Inside a servo motor, leads pass from the winding to the connectors through two curved windows in a die-cast wall, and the cast edges would cut them.

- Window: slot along an arc of 28.6 mm radius, 28° between its end centres, 9.0 wide at one face and 8.5 at the other
- Wall 5.6 mm thick
- Leads in the fuller window: three of 2.2 mm and two of 1.4 mm
- Up to 100 °C, with vibration
- Fitted by hand from the wider side; must stay put while leads are drawn through
- Same part in both windows
- 4,000 a year

Silicone keeps its softness at 100 °C and folds enough to be pushed through the window, so I mould the grommet in it.

It follows the window's arc. The waist is 8.6 mm wide and 5.6 long, so it is lightly squeezed at the narrow face and loose by a few tenths at the wide one. A lip 1 mm high and 1 mm thick on each side of the wall does the holding.

The wall is 1 mm, which leaves an opening 6.6 mm wide and about 20 mm along the arc. Five leads lie in it side by side with room to be drawn through.

The mould parts under one lip. The other is an undercut, but at 1 mm it strips out of the mould without a slide.

The model, in build123d:

```python
"""Lead grommet. Keeps the leads off the edges of a window in the rear shield."""

import math
from build123d import *

STOCK = 0.6  # cast on for machining; it stays on the wall at the windows, which is not machined there
REAR_WEB = 5
WINDOW_R = 28.6
WINDOW_W = 8.6
WINDOW_ARC = 28
GROMMET_WALL, GROMMET_LIP = 1, 1


def polar(radius, angle):
    return radius * math.cos(math.radians(angle)), radius * math.sin(math.radians(angle))


def window_arc(middle=0):
    return Edge.make_three_point_arc(*[polar(WINDOW_R, middle + k * WINDOW_ARC / 2) for k in (-1, 0, 1)])


GROMMET_WAIST_L = REAR_WEB + STOCK

with BuildPart() as grommet:
    with BuildSketch():
        SlotArc(window_arc(), WINDOW_W)
    extrude(amount=GROMMET_WAIST_L)
    with BuildSketch(Plane.XY.offset(-GROMMET_WALL), Plane.XY.offset(GROMMET_WAIST_L)):
        SlotArc(window_arc(), WINDOW_W + 2 * GROMMET_LIP)
    extrude(amount=GROMMET_WALL)
    with BuildSketch(Plane.XY.offset(-GROMMET_WALL)):
        SlotArc(window_arc(), WINDOW_W - 2 * GROMMET_WALL)
    extrude(amount=GROMMET_WAIST_L + 2 * GROMMET_WALL, mode=Mode.SUBTRACT)

result = grommet.part
```
